At the top of each electric cylinder the moving rod must be joined to a universal joint. The rod is steel tube, Ø95 outside and 74.25 inside, and its end can be cut to suit.

The joint offers a flat Ø200 face. From that face stands a Ø100 spigot, 5 high. Twelve M10 threads, 18 deep, lie on Ø175 with the first at 0°. A Ø10 locating pin stands 62 mm out at 270° and projects 12 mm.

Through this piece, before the joint goes on, a Ø73.5 guide for the screw's tip has to be put into the rod, and taken out for service. The rod pushes and pulls with 66 kN and carries 600 N m of torque. The face must end up square to the rod. Indoor use; 18 a year.

Rod and flange stay together for life, so I weld them, which calls for a weldable steel: S355. A thread would be one more thing to lock against 600 N m.

The flange is turned, Ø200 and 20 thick. The rod sits in a socket 4 deep, which centres it for a fillet weld with 10 mm legs. From the weld's edge, at 57.5 mm radius, to the screws at 87.5 the lever is 30 mm. A pull gives 66,000 × 30 / (2π × 57.5) = 5,500 N mm per millimetre, or about 80 MPa.

Welding pulls the face out of true, so face and Ø100 recess are turned with stock and ground true to the rod afterwards.

The middle stays open at Ø76 for the screw's guide. The twelve M10 holes are countersunk from the rod's side, so the heads lie flush there, and a reamed hole takes the joint's pin.

CAD program (CadQuery, mm):

```python
"""Rod flange."""

import cadquery as cq

EDGE = 0.5  # lead-in on every bore, spigot and shaft end
REAM = 0.3  # left for the reamer
CLEAR = 11
COUNTERSINK = 2.24  # ISO 10642: head over thread

FLANGE_D = 200
PILOT_D = 100
PILOT_DEPTH = 6
BOLT_CIRCLE, BOLTS, BOLT_D = 175, 12, 10
DOWEL_D, DOWEL_L, DOWEL_R = 10, 24, 62
DOWEL_DEPTH = DOWEL_L / 2 + 2
ROD_D, ROD_CORE, ROD_FLANGE_T = 95, 74.25, 20
ROD_SUNK = 4

# open in the middle: the guide for the screw's tip goes in, and comes out, from the top, the joint's side
flange = (
    cq.Workplane("XY")
    .circle(FLANGE_D / 2)
    .extrude(ROD_FLANGE_T)
    .faces(">Z")
    .workplane(origin=(0, 0, 0))
    .cboreHole(ROD_CORE + 1.75, PILOT_D, PILOT_DEPTH)
    .faces("<Z")
    .workplane(origin=(0, 0, 0))
    .hole(ROD_D + 0.1, ROD_SUNK)
    .edges("<Z or >Z")
    .chamfer(EDGE)
    .edges(cq.selectors.RadiusNthSelector(0))
    .chamfer(EDGE)
)

# the heads lie flush on the rod's side
flange = (
    flange.faces("<Z")
    .workplane(origin=(0, 0, 0))
    .polarArray(BOLT_CIRCLE / 2, 0, 360, BOLTS)
    .cskHole(CLEAR, COUNTERSINK * BOLT_D, 90)
)

# the drill goes 1 deeper than the reamer
flange = (
    flange.faces(">Z")
    .workplane(origin=(0, 0, 0))
    .moveTo(0, -DOWEL_R)
    .cskHole(DOWEL_D, DOWEL_D + 2 * EDGE, 90, DOWEL_DEPTH)
    .moveTo(0, -DOWEL_R)
    .hole(DOWEL_D - REAM, DOWEL_DEPTH + 1)
)

result = flange
```
